Background: the flat end walls of a vacuum chamber are held against the air by box ribs, three upright and three level on each wall. Each rib has two webs and a cap. This is a web of the upright ribs. Depths count outward from the wall plate's outer face, heights from its middle.

- It stands on the stainless wall plate and runs on round the rim, whose outside lies at ±2265, to the back of a flange at depth -350. The flange's edge lies at ±2540.
- A cap 15 thick covers its back and both ends.
- Level webs, 12 thick and of the same depth, cross it 111.5 to either side of heights 0 and ±1595. They are put on after it.
- Props stand at depth 482, and the cap must stay clear of them.
- Each pair of webs carries 0.101 MPa on a width of 1360, between rims 4500 apart. Stress at most 137 MPa.
- Twelve a year.

A flat plate on edge does this job, so the web is laser-cut from 12 mm 304L, the same steel as the wall it is welded to. It is painted with the wall.

It stands 445 high. With the cap that makes 460, and 22 are left to the props. Both ends turn down round the rim as legs 260 wide and reach the flange, so the rib's end force goes into the flange and not only into the thin rim. The outer corners are bevelled by 190 and rounded by 30, a line that a bent cap can follow.

Six slots, 12.4 wide and half the height deep, open at the back. The level webs, slotted from the other side, drop into them. At the outermost slot 222 of height is left: 0.101 x 1360 x 1706 / (2 x 12 x 222) = 44 MPa of shear.

Bending asks more: 0.101 x 1360 x 4500² / 8 = 348 kN m at mid-height. Two whole webs, the cap, 245 wide, and a strip of the 20 thick plate, 600 wide, have a modulus of 2.815 million mm³ at the cap's face, which makes 124 MPa. With the slots left open it would be 199, so each slot is welded to its level web over its full depth before the cap goes on.

Along the plate, scallops 50 wide at a pitch of 100 leave stitches of 50 to weld, which warps the wall less than a full seam. None lies at a crossing.

The part in FreeCAD (millimetres):

```python
"""Upright rib web. x is the height from the wall's middle; y is the depth plus 410, so the wall plate's outer face lies at y = PAN_FACE."""

import FreeCAD as App
import Part
from FreeCAD import Vector

HALF_H = 2250
WALL = 15
END_T = 20
FIT = 0.4  # play of slots and holes that are welded up
FLANGE_W = 290
FLANGE_T = 60
PAN_DEEP, RIB_FACE = 390, 870
PAN_FACE = PAN_DEEP + END_T
RIB_W, RIB_WEB, RIB_CAP, RIB_INSET, CAP_R = 245, 12, 15, 5, 30
RIB_Z = 1595
UPRIGHT_BEVEL = 190
STITCH, SCALLOP_W, SCALLOP_H = 100, 50, 18  # the webs are welded to the plate between scallops
WEB_AT = (RIB_W - RIB_WEB) / 2 - RIB_INSET
SIDES = (-1, 1)


def both_sides(half):
    return half + [(-x, y) for x, y in half[::-1]]


def web_places(pitch):
    """The middles of the six webs of three box ribs."""
    return [k * pitch + s * WEB_AT for k in (-1, 0, 1) for s in SIDES]


def rib_back(half, bevel):
    """The line under a rib's cap, from flange to flange."""
    end, face = half + FLANGE_W - RIB_CAP, RIB_FACE - RIB_CAP
    return both_sides([(end, FLANGE_T), (end, face - bevel), (end - bevel, face)])


def rib_web(half, bevel, crossing, slot_from):
    """The webs of crossing ribs are slotted half way into each other."""
    scallops = [x for x in range(STITCH // 2, half - SCALLOP_W // 2, STITCH)
                if min(abs(x - web) for web in web_places(crossing)) > SCALLOP_W]
    root = [(x + side * (SCALLOP_W / 2 - inset), PAN_FACE + rise)
            for x in scallops[::-1]
            for side, inset, rise in ((1, 0, 0), (1, SCALLOP_H / 2, SCALLOP_H), (-1, SCALLOP_H / 2, SCALLOP_H), (-1, 0, 0))]
    points = rib_back(half, bevel) + both_sides([(half + WALL, FLANGE_T), (half + WALL, PAN_FACE), *root])[::-1]
    wire = Part.makePolygon([Vector(x, y, 0) for x, y in points + points[:1]])
    web = Part.Face(wire).extrude(Vector(0, 0, RIB_WEB))

    # the upright edges at both ends of each bevel
    corners = [e for e in web.Edges
               if abs(e.CenterOfMass.z - RIB_WEB / 2) < 0.01 and e.CenterOfMass.y > PAN_FACE + SCALLOP_H + 1]
    web = web.makeFillet(CAP_R, corners)

    slot_w, slot_h = RIB_WEB + FIT, RIB_FACE - RIB_CAP - PAN_FACE + FIT
    slots = [Part.makeBox(slot_w, slot_h, RIB_WEB + 2, Vector(x - slot_w / 2, slot_from - slot_h / 2, -1))
             for x in web_places(crossing)]
    return web.cut(slots)


result = rib_web(HALF_H, UPRIGHT_BEVEL, RIB_Z, RIB_FACE - RIB_CAP)
Part.show(result)
```
